Body of a wrist joint in a robot arm, 900 a year. It ties together the link's shell, the output bearing and the fixed ring gear, and carries 34 N m at peak between shell and gear. Zero height is the middle of the joint's cover band, plus is toward the output.

The bearing measures 30 x 46 x 8 and its lower face is at -2; its outer ring begins at radius 19.7, and the inner one turns. A cap closes the joint from height 0.5 upward and holds the upper part of the bearing. The ring gear is 56 outside and 5 thick, with its front at -12. Inside it a thin gear cup, 43 across and reaching up to -5, bulges as it turns and needs 1 mm all round.

The shell's end has a 61 mm bore and covers -13.7 to -4.7. From there up the band, inside radius 33.3, snaps on. Greasy faces: friction 0.11. Damp air, some spray.

Bearing, gear and shell must share an axis, so one turned ring in 6061 carries all three seats, and is drilled and anodised afterwards.

The bearing sits 2.5 mm deep on a lip 1.8 mm thick. The lip reaches in to radius 19.9, so it supports the outer ring and misses the inner one. Below it a bore of radius 22.6 gives the cup its room. A recess 1.7 mm deep centres the ring gear.

Nine M2.5 screws on a 50 mm circle hold the gear by friction: 9 x 1.9 kN x 0.11 x 25 mm = 47 N m, against 34. The cap's six M2.5 threads come from the other side on 56 mm and overlap the gear's in depth. I turn them 7.5 degrees aside, which leaves 2.5 mm between the bores.

The shell slides on with 0.06 mm of play. Ten radial M3 threads, spaced between the gear's screws, take about 110 N each, and a pin keys the angle. Two notches in the shoulder catch the band's barbs.

The part in build123d (millimetres):

```python
"""Small housing."""

import math
from types import SimpleNamespace as Sizes
from build123d import *

SEAM = 0.2  # gap on each side of a band or between two covers
SLIP = 0.04
SEAT_PLAY = 0.06
DOWEL_PRESS = 0.03
LEAD = 0.4  # lead-in chamfers
THIN_BOARD = 1.2
LARGE = Sizes(
    name="Large", r=46, half=15, seat=41, spigot=9.5, dome=3.0,  # band radius and half width, shell seat radius and length, fullness of the dome
    bearing=(40, 65, 10), seal=(45, 52, 4), nose=34.3, cap_screw=(3, 10), cap_circle=38.5, cap_start=0,
    gear=20, teeth_d=50.8, ring_d=70, ring_wide=6, ring_circle=31, ring_screw=(3, 14), scallop=6.4, support=35.2, cover_circle=32.5,
    cup_long=14, boss=(20, 36, 3), cup_circle=14.5, cup_screw=(4, 12), cam_circle=12, cam_screw=(2.5, 12),
    motor_d=60, gap_d=43, rotor_bore=33, stack=10, winding=4.5, rim=1.8, rotor_bearing=(30, 37, 4), bearing_boss=21,
    hub_circle=17, hub_screw=(4, 10), dowel=(4, 10), shell_screw=(3, 8), sensor_hub=25, sensor_thick=7, spoke=6,
    rated=32, peak=74, speed=80, gear_rated=34, motor_rated=0.5, static=10.6,
    grams=Sizes(ring=72, cup=20, cam=45, stator=138, rotor=54, outer=93, inner=67))
SMALL = Sizes(
    name="Small", r=35, half=13.5, seat=30.5, spigot=9, dome=2.9,
    bearing=(30, 46, 8), seal=(35, 42, 4), nose=24.6, cap_screw=(2.5, 8), cap_circle=28, cap_start=7.5,  # the cap's screws stand beside the ring gear's
    gear=17, teeth_d=43.2, ring_d=56, ring_wide=5, ring_circle=25, ring_screw=(2.5, 12), scallop=5.3, support=29.4, cover_circle=27.2,
    cup_long=12.5, boss=(17, 29, 2.5), cup_circle=11.5, cup_screw=(3, 10), cam_circle=10.6, cam_screw=(2, 10),
    motor_d=50, gap_d=35, rotor_bore=26, stack=8, winding=4, rim=1.6, rotor_bearing=(25, 32, 4), bearing_boss=17.3,
    hub_circle=13, hub_screw=(3, 8), dowel=(3, 8), shell_screw=(3, 6), sensor_hub=19.5, sensor_thick=5.5, spoke=4,
    rated=13, peak=34, speed=70, gear_rated=16, motor_rated=0.25, static=4.6,
    grams=Sizes(ring=37, cup=13, cam=28, stator=82, rotor=27, outer=30, inner=22))
BAND_WALL = 1.7
NOTCH = (7, 2.7)
SHELL_SCREWS = tuple(range(45, 316, 30))  # none faces the link's neck
SHELL_KEY = Sizes(dowel=(3, 6), angle=15, proud=2.4, z=2.2, notch=4)  # a pin in each seat keys the shell by a notch in its spigot
CAP_SCREWS = 6
RING_DOWEL = (3, 8)
RING_DOWELS = (15,)
RING_SCREWS = tuple(a for a in range(0, 360, 30) if a % 120)  # between the shell's; three places are left to the motor cover's screws
HOUSING_TOP, BEARING_FLOOR, CLAMP_PLATE, SUPPORT_FLOOR = 0.5, -2, 2.5, 2.5
COVER = Sizes(plate=3, bore=37, wall=1.3, flange=3.2, pilot=1.7, gap=0.3, screws=3, screw=(2, 8), boss=(5, 1.5), notch=(14, 2.5))
MOTOR_RING = Sizes(seat=25, bore=26.4, d=34, face=2, long=4, poles=28, track=15.1)  # it has as many poles as the motor
OUTPUT_RING = Sizes(sleeve=16.6, d=24.4, face=1.5, long=4, poles=(24, 22), tracks=(10.5, 6.2))  # the phase between its two tracks gives the absolute angle; the motor's ring comes off past it
READER_GAP = 1.7  # from the rings' faces to the drive board
WIRE_HOSE = Sizes(bore=4.76, d=6.35, long=46, proud=1.5, hole=6.1)  # a soft coupling: pushed on the slip ring's spindle, squeezed in the drive board's hole
SPACER = (2.2, 4, 2)
for s in (LARGE, SMALL):  # heights along the axis
    s.end = s.half + SEAM
    s.tip = s.end - s.spigot
    s.shoulder = s.r - BAND_WALL - SLIP / 2
    s.bearing_top = BEARING_FLOOR + s.bearing[2]
    s.cap_top = s.bearing_top + s.seal[2] + 0.5
    s.cap_flange = s.tip - 1.6
    s.hub_top = s.cap_top + 2
    s.sensor_top = s.hub_top + s.sensor_thick
    s.sensor_board = s.sensor_top + SPACER[2]
    s.web_top = s.sensor_top - 1.5
    s.cup_floor = BEARING_FLOOR - CLAMP_PLATE
    s.ring_back = s.cup_floor - s.cup_long
    s.ring_front = s.ring_back + s.ring_wide
    s.floor = s.ring_back - SUPPORT_FLOOR
    s.shaft_nose = s.ring_back - 0.8
    s.stack_front = s.floor - 2 - s.winding
    s.stack_back = s.stack_front - s.stack
    s.screw_z = s.end - s.spigot / 2
    s.support_end = s.stack_back + COVER.pilot + COVER.gap
    s.cover_back = s.stack_back - s.winding - 0.6 - COVER.plate
    s.ring_face = s.cover_back + READER_GAP
    s.hub_end = s.ring_face + OUTPUT_RING.face
    s.shaft_end = s.ring_face + MOTOR_RING.face
    s.shaft_bearing = s.ring_face + OUTPUT_RING.long
    s.board_back = s.cover_back - THIN_BOARD
    s.hose_end = s.board_back - WIRE_HOSE.proud
    s.slip_ring = s.hose_end + WIRE_HOSE.long + 0.5
    s.coil_room = s.motor_d / 2 - s.rim + 0.4
PITCH = {2: 0.4, 2.5: 0.45, 3: 0.5, 4: 0.7, 5: 0.8, 6: 1.0}
FLIP = Rot(180, 0, 0)


def polar(r, angle, at=(0, 0)):
    return (at[0] + r * math.cos(math.radians(angle)), at[1] + r * math.sin(math.radians(angle)))


def ring_of(r, count, z, start=0, down=False):
    """Places on a bolt circle, with Z out of the face."""
    return around(r, [start + 360 * k / count for k in range(count)], z, down)


def around(r, angles, z, down=False):
    return [Pos(*polar(r, a), z) * (FLIP if down else Pos()) for a in angles]


def radial(r, angles, z):
    """Places on a cylinder, with Z outward."""
    return [Rot(0, 0, a) * Pos(r, 0, z) * Rot(0, 90, 0) for a in angles]


def profile(*corners):
    """Half section of a turned piece: corners (radius, z), or (radius, z, chamfer)."""
    points = []
    for before, corner, after in zip(corners[-1:] + corners[:-1], corners, corners[1:] + corners[:1]):
        at = Vector(corner[:2])
        points += [at + (Vector(other[:2]) - at).normalized() * corner[2] for other in (before, after)] if corner[2:] else [at]
    return Plane.XZ * Face(Wire.make_polygon(points))


def holes(places, d, depth, **more):
    """A pattern of holes. more: through, tap (depth of thread), ream, sink (diameter), bore (diameter, depth)."""
    return Sizes(**{"places": places, "d": d, "depth": depth, "through": False, "tap": 0, "ream": False, "sink": 0, "bore": None, **more})


def tapped(places, d, grip, through=False):
    """Threads for screws that go in by grip."""
    if through:
        return holes(places, d, grip, tap=grip, through=True)
    return holes(places, d, round(grip + 4 * PITCH[d], 1), tap=round(grip + 2 * PITCH[d], 1))


def dowel_seats(places, d, depth, through=False):
    return holes(places, round(d - DOWEL_PRESS, 2), depth if through else depth + 0.8, through=through, ream=True)


def drills(*patterns):
    """What the drills take away, as one solid a hole."""
    tools = []
    for h in patterns:
        r = (h.d - PITCH[h.d] if h.tap and not h.through else h.d) / 2
        mouth = [(h.sink / 2 + 0.1, 0.1), (h.d / 2, (h.d - h.sink) / 2)] if h.sink else [(h.d / 2, 0.1)]
        if h.bore:
            mouth = [(h.bore[0] / 2, 0.1), (h.bore[0] / 2, -h.bore[1]), (h.d / 2, -h.bore[1])]
        thread = [(h.d / 2, -h.tap), (r, -h.tap)] if r < h.d / 2 else []
        point = 0 if h.through else r * math.tan(math.radians(31))
        tool = Solid.revolve(profile((0, 0.1), *mouth, *thread, (r, -h.depth), (0, -h.depth - point)), 360, Axis.Z)
        tools += [place * tool for place in h.places]
    return tools


def spigot_radius(joint):
    return joint.r - BAND_WALL - SEAM


def seat_holes(s, z, through=0.0):
    """Threads for a shell's screws."""
    grip = s.shell_screw[1] + 0.15 - (spigot_radius(s) - s.seat)
    return tapped(radial(s.seat, SHELL_SCREWS, z), s.shell_screw[0], through or grip, through=bool(through))


def key_seat(s, side, through=0.0):
    """For the pin that keys a shell; side is 1 at the output and -1 at the motor."""
    d, length = SHELL_KEY.dowel
    return dowel_seats(radial(s.seat, [side * SHELL_KEY.angle], side * (s.tip + SHELL_KEY.z)), d, through or length - SHELL_KEY.proud, through=bool(through))


def housing_holes(s):
    return [tapped(ring_of(s.cap_circle, CAP_SCREWS, HOUSING_TOP, s.cap_start), s.cap_screw[0], s.cap_screw[1] - s.cap_flange + HOUSING_TOP),
            tapped(around(s.ring_circle, RING_SCREWS, s.ring_front, down=True), s.ring_screw[0], s.ring_screw[1] - s.ring_wide - SUPPORT_FLOOR),
            seat_holes(s, -s.screw_z),
            dowel_seats(around(s.ring_circle, RING_DOWELS, s.ring_front, down=True), RING_DOWEL[0], RING_DOWEL[1] / 2),
            key_seat(s, -1)]


s = SMALL

seat, bearing, cup_room = s.seat - SEAT_PLAY / 2, s.bearing[1] / 2, s.teeth_d / 2 + 1
race = (s.bearing[0] + s.bearing[1]) / 4 + 0.9
lip = [(cup_room, BEARING_FLOOR - 1.8), (race, BEARING_FLOOR - 1.8)] if race < cup_room else []
with BuildPart() as body:
    revolve(profile((seat, -s.end, LEAD), (seat, -s.tip), (s.shoulder, -s.tip, 0.2), (s.shoulder, HOUSING_TOP, 0.2), (bearing, HOUSING_TOP, 0.2),
                    (bearing, BEARING_FLOOR), (race, BEARING_FLOOR), *lip[::-1], (max(race, cup_room), s.ring_front, 0.2),
                    (s.ring_d / 2, s.ring_front), (s.ring_d / 2, -s.end, 0.3)), Axis.Z)
    with BuildSketch(Plane.XY.offset(HOUSING_TOP)):
        with PolarLocations(s.shoulder, 2):
            RectangleRounded(2 * NOTCH[1], NOTCH[0], 1.6)
    extrude(amount=-HOUSING_TOP - s.tip, mode=Mode.SUBTRACT)
    add(drills(*housing_holes(s)), mode=Mode.SUBTRACT)

result = body.part
```
